The antenna tower of a mower robot is a closed sheet-metal box with a short wing at each end, and this part is its rear half-skin. Measure from the middle of the tower's foot, on a flat lid. The top plate is 962 x 160 mm with fully round ends, and its underside is at 188.5 mm. The upright ends stand at 327 mm either side; from 105 mm high, the wings' undersides rise outwards at 13°. A matching front skin meets this one at the wing tips. Three M6 screws come up through the lid, 63 mm behind the middle, at 0 and 220 mm either side. An emergency stop button needs a 22.3 mm hole 260 mm to the left and 135 mm up. It stands in the rain; 200 a year.

One sheet can follow the whole outline, so only its edges need seams. I use 1.5 mm DC01, which rolls and folds well. It stays flat between the antennas, and both ends are rolled through a quarter turn to an outside radius of 80 mm. The lower edge is cut while the blank is flat: at the wings' 13° as far as the roll, then in a curve that eases to level at the tip, so that it meets the wing's flat underside once it is rolled.

Along the foot, a 26 mm flange folds inwards. It stiffens the edge beneath the stop button and takes three clinch nuts in 8.7 mm holes. The screws come from under the lid, so the outside stays plain and no loose nut is needed inside a closed tower.

The wall is welded to its neighbours, the seams are ground, and the whole tower is powder coated together. That seals the welded joints against rain; the foot, which is only screwed to the lid, is bedded on non-setting sealant.

The part in FreeCAD (millimetres):

```python
"""Tower rear wall, from the middle of the tower's foot, z up. Here -y points to the mower's rear and -x to its left."""

import math
import FreeCAD as App
import Part
from FreeCAD import Vector


def tan(degrees):
    return math.tan(math.radians(degrees))


SKIN = 1.5
CLINCH_HOLE = 8.7
PANEL_HOLE = 22.3
TOWER_R, TOWER_HALF, TOWER_H, WING_Z, WING_SLOPE, ANTENNA_X = 80, 327, 190, 105, 13, 401
WALL_H = TOWER_H - SKIN
TOWER_FLANGE, TOWER_SCREW_XS, TOWER_SCREW_Y = 26, (-220, 0, 220), 63  # its foot is bedded on non-setting sealant
STOP_BUTTON_AT = (260, 135)  # high on the tower's back, in reach from behind and from the left


def line(a, b):
    return Part.LineSegment(a, b).toShape()


def arc(center, radius, start, end, axes):
    """An arc between two angles, in the plane of two axes."""
    u, v = axes
    angles = [math.radians(a) for a in (start, (start + end) / 2, end)]
    return Part.Arc(*[center + u * (radius * math.cos(a)) + v * (radius * math.sin(a)) for a in angles]).toShape()


def folded(y, z, top, flange, thickness):
    """Section of a folded sheet in (y, z), from its sharp outer corner. Inside radius: one thickness."""
    bend = 2 * thickness
    center = Vector(0, y + bend, z + bend)
    axes = (Vector(0, 1, 0), Vector(0, 0, 1))
    return Part.Face(Part.Wire([
        line(Vector(0, y, top), Vector(0, y, z + bend)),
        arc(center, bend, 180, 270, axes),
        line(Vector(0, y + bend, z), Vector(0, y + flange, z)),
        line(Vector(0, y + flange, z), Vector(0, y + flange, z + thickness)),
        line(Vector(0, y + flange, z + thickness), Vector(0, y + bend, z + thickness)),
        arc(center, thickness, 270, 180, axes),
        line(Vector(0, y + thickness, z + bend), Vector(0, y + thickness, top)),
        line(Vector(0, y + thickness, top), Vector(0, y, top)),
    ]))


TOWER_SCREWS = [(x, s * TOWER_SCREW_Y) for s in (-1, 1) for x in TOWER_SCREW_XS]


def tower_wall():
    """One half of the skin: flat between the antennas, rolled round to the tips of the wings."""
    tip = ANTENNA_X + TOWER_R + 1
    wing = [(TOWER_HALF, 2 * SKIN), (TOWER_HALF, WING_Z), (tip, WING_Z + (tip - TOWER_HALF) * tan(WING_SLOPE)), (tip, WALL_H)]

    inner_r = TOWER_R - SKIN
    left, right = Vector(-ANTENNA_X, 0, 0), Vector(ANTENNA_X, 0, 0)
    axes = (Vector(1, 0, 0), Vector(0, 1, 0))
    skin = Part.Face(Part.Wire([
        arc(left, TOWER_R, 180, 270, axes),
        line(Vector(-ANTENNA_X, -TOWER_R, 0), Vector(ANTENNA_X, -TOWER_R, 0)),
        arc(right, TOWER_R, 270, 360, axes),
        line(Vector(ANTENNA_X + TOWER_R, 0, 0), Vector(ANTENNA_X + inner_r, 0, 0)),
        arc(right, inner_r, 360, 270, axes),
        line(Vector(ANTENNA_X, -inner_r, 0), Vector(-ANTENNA_X, -inner_r, 0)),
        arc(left, inner_r, 270, 180, axes),
        line(Vector(-ANTENNA_X - inner_r, 0, 0), Vector(-ANTENNA_X - TOWER_R, 0, 0)),
    ]))
    wall = skin.extrude(Vector(0, 0, WALL_H))

    corners = wing + [(-x, z) for x, z in wing[::-1]]
    points = [Vector(x, -TOWER_R - 1, z) for x, z in corners]
    outline = Part.Face(Part.makePolygon(points + points[:1]))
    wall = wall.common(outline.extrude(Vector(0, TOWER_R + 2, 0)))

    foot = folded(-TOWER_R, 0, 20, TOWER_FLANGE, SKIN)
    foot.translate(Vector(2 * SKIN - TOWER_HALF, 0, 0))
    wall = wall.fuse(foot.extrude(Vector(2 * (TOWER_HALF - 2 * SKIN), 0, 0))).removeSplitter()

    for x, y in TOWER_SCREWS[:3]:
        wall = wall.cut(Part.makeCylinder(CLINCH_HOLE / 2, SKIN + 2, Vector(x, y, -1)))
    return wall


wall = tower_wall()
wall = wall.cut(Part.makeCylinder(PANEL_HOLE / 2, TOWER_R + 1, Vector(-STOP_BUTTON_AT[0], 0, STOP_BUTTON_AT[1]), Vector(0, -1, 0)))

result = wall
Part.show(result)
```
